- Upper of two plates that form a drone's hub; the lower lies 36 mm beneath, face to face. 200 a year.
- Datum: hub centre, nose to -y.
- Eight hinge blocks, 41 mm wide, under arms at 22.5° and every 45° on. The arms end at radius 268. M3 at radius 258, ±5 across, and at 204, ±12; the latter also hold a clip on top.
- Side walls: M3 at radius 147.5, every 45° from 0°.
- Pillars: M3 at radius 68, every 90° from 22.5°.
- Six isolators, every 60° from 0°: M2.5 threads needed at radius 100, ±21.5 across, screwed from above.
- Four 8 mm posts at (±30, ±22) pass through and must float 2 mm sideways.
- Two power sockets, 20 × 10, at (±22, 137).
- Tapping screws of 2.9 mm for the electronics at (0, ±46), and M3 for a camera mount at (±48, -160).
- Each arm takes 41 N upward from a rotor at radius 632.

The arms set the shape: an octagon with eight arms 42 mm wide, just over the hinge blocks. Thrust bends each arm, and the two plates take it as push and pull. At the inner block screws that is 41 N × 428 mm / 38 mm = 462 N. There 35 mm of width remains, so 2 mm of 7075-T6 sees 6.6 MPa. With so little stress, the middle can be opened with rows of slots.

At 200 a year the laser cuts everything in one pass, and slot corners have a 3.2 mm radius. The screws for walls, pillars and block fronts are then countersunk in a jig, which leaves 0.3 mm of straight hole under each cone. The other M3 holes stay plain.

Two millimetres is thin for an M2.5 thread that is used in service, so the isolator holes are 4.2 mm, for clinch nuts. The posts get 13 mm holes, 2.5 mm clear all round.

CAD program (build123d, mm):

```python
"""Top plate."""

import math
from build123d import *

BOOM_COUNT, FIRST_BOOM, BOOM_STEP = 8, -112.5, -45
CHASSIS_T = 2
HUB_APOTHEM, HUB_FLAT, HUB_CORNER_R = 153, 31.5, 12
ARM_TIP, ARM_W, ARM_CORNER_R = 268, 42, 6
ARM_SLOT_R, ARM_SLOT = 178, (20, 10, 3.2)  # length, width, corner
WALL_SCREW_R = 147.5
BLOCK_L = 67
BLOCK_FRONT_SCREWS = [(-10, -5), (-10, 5)]
BLOCK_REAR_SCREWS = [(-64, -12), (-64, 12)]
CARTRIDGES = 6
CARTRIDGE_R = 100
CARTRIDGE_SCREW = 14.5
BASE_SCREW = 21.5
CLINCH_HOLE = 4.2
POSTS = [(x, y) for x in (-30, 30) for y in (-22, 22)]
POST_HOLE = 13
POWER_SCREW_R = 68
SHELL_SCREW_Y = 46
INLETS = [(-22, 137), (22, 137)]
FPV_PLATE_SCREWS = [(-48, -160), (48, -160)]
CLEAR = {2: 2.4, 2.5: 2.9, 3: 3.4, 4: 4.5}
Z = Vector(0, 0, 1)
BASE = (Align.CENTER, Align.CENTER, Align.MIN)
CUT = Mode.SUBTRACT


def polar(r, angle):
    return r * math.cos(math.radians(angle)), r * math.sin(math.radians(angle))


def circle_of(d, count, start=0):
    return [polar(d / 2, start + 360 * k / count) for k in range(count)]


def level(points, z):
    return [(x, y, z) for x, y in points]


def rods(points, way, d, length, mode=Mode.ADD):
    with Locations(*[Plane(origin=p, z_dir=way) for p in points]):
        Cylinder(d / 2, length, align=BASE, mode=mode)


def cones(points, way, d0, d1, length, mode=Mode.ADD):
    with Locations(*[Plane(origin=p, z_dir=way) for p in points]):
        Cone(d0 / 2, d1 / 2, length, align=BASE, mode=mode)


def holes(points, way, d, depth):
    rods(points, way, d, depth, CUT)


def seats(points, way, d, depth, lead=0.4):
    """Bores with a lead-in chamfer."""
    holes(points, way, d, depth)
    cones(points, way, d + 2 * lead, d, lead, CUT)


def countersunk(points, way, depth):
    """For ISO 10642 M3."""
    seats(points, way, CLEAR[3], depth, lead=1.7)


def outline(points, r=0):
    """A polygon with rounded corners."""
    area = sum(a[0] * b[1] - a[1] * b[0] for a, b in zip(points, [*points[1:], points[0]]))
    with BuildSketch() as sketch:
        Polygon(*(points if area > 0 else points[::-1]), align=None)
        if r:
            fillet(sketch.vertices(), r)
    return sketch.sketch


BOOM_ANGLES = [FIRST_BOOM + BOOM_STEP * k for k in range(BOOM_COUNT)]
WALL_ANGLES = [45 * k for k in range(BOOM_COUNT)]


def on_arms(points):
    """Points that count from an arm's tip, on all eight arms."""
    return [tuple(Vector(ARM_TIP + x, y).rotate(Axis.Z, a))[:2] for a in BOOM_ANGLES for x, y in points]


WALL_SCREWS = [polar(WALL_SCREW_R, a) for a in WALL_ANGLES]
POWER_SCREWS = circle_of(2 * POWER_SCREW_R, 4, 22.5)
CARTRIDGE_SCREWS, BASE_SCREWS = ([tuple(Vector(CARTRIDGE_R, y).rotate(Axis.Z, 360 * k / CARTRIDGES))[:2] for k in range(CARTRIDGES) for y in (-half, half)]
                                 for half in (CARTRIDGE_SCREW, BASE_SCREW))
SHELL_SCREWS = [(0, -SHELL_SCREW_Y), (0, SHELL_SCREW_Y)]


def chassis_outline():
    """The octagon with its eight slotted arms."""
    root = Vector(HUB_APOTHEM, HUB_FLAT).rotate(Axis.Z, -22.5)
    arm = [(root.X, root.Y), (ARM_TIP - BLOCK_L, -ARM_W / 2), (ARM_TIP, -ARM_W / 2), (ARM_TIP, ARM_W / 2), (ARM_TIP - BLOCK_L, ARM_W / 2), (root.X, -root.Y)]
    with BuildSketch() as sketch:
        add(outline([tuple(Vector(p).rotate(Axis.Z, a))[:2] for a in BOOM_ANGLES[::-1] for p in arm]))
        fillet([v for v in sketch.vertices() if Vector(v).length > ARM_TIP], ARM_CORNER_R)
        fillet([v for v in sketch.vertices() if Vector(v).length < HUB_APOTHEM + 10], HUB_CORNER_R - 0.7)
        with PolarLocations(ARM_SLOT_R, BOOM_COUNT, FIRST_BOOM):
            RectangleRounded(*ARM_SLOT, mode=CUT)
        with Locations(*POSTS):
            Circle(POST_HOLE / 2, mode=CUT)
    return sketch.sketch


with BuildPart() as plate:
    with BuildSketch():
        add(chassis_outline())
        for r, length, width in ((127, 60, 10), (112, 44, 8), (72, 30, 22)):
            with PolarLocations(r, 4, 45):
                RectangleRounded(width, length, 3.2, mode=CUT)
        with PolarLocations(120, 2, 90):
            RectangleRounded(9, 62, 3.2, mode=CUT)
        for r in (104, 88, 72):
            with PolarLocations(r, 2, 90), Locations((0, -18), (0, 18)):
                RectangleRounded(9, 22, 3.2, mode=CUT)
        for r in (126, 76):
            with PolarLocations(r, 2), Locations((0, -21), (0, 21)):
                RectangleRounded(13, 22, 3.2, mode=CUT)
        with Locations(*INLETS):
            SlotOverall(20.4, 10.4, mode=CUT)
    extrude(amount=CHASSIS_T)
    countersunk(level(on_arms(BLOCK_FRONT_SCREWS) + WALL_SCREWS + POWER_SCREWS, CHASSIS_T), -Z, CHASSIS_T)
    holes(level(on_arms(BLOCK_REAR_SCREWS) + FPV_PLATE_SCREWS + SHELL_SCREWS, 0), Z, CLEAR[3], CHASSIS_T)
    holes(level(BASE_SCREWS, 0), Z, CLINCH_HOLE, CHASSIS_T)

result = plate.part
```
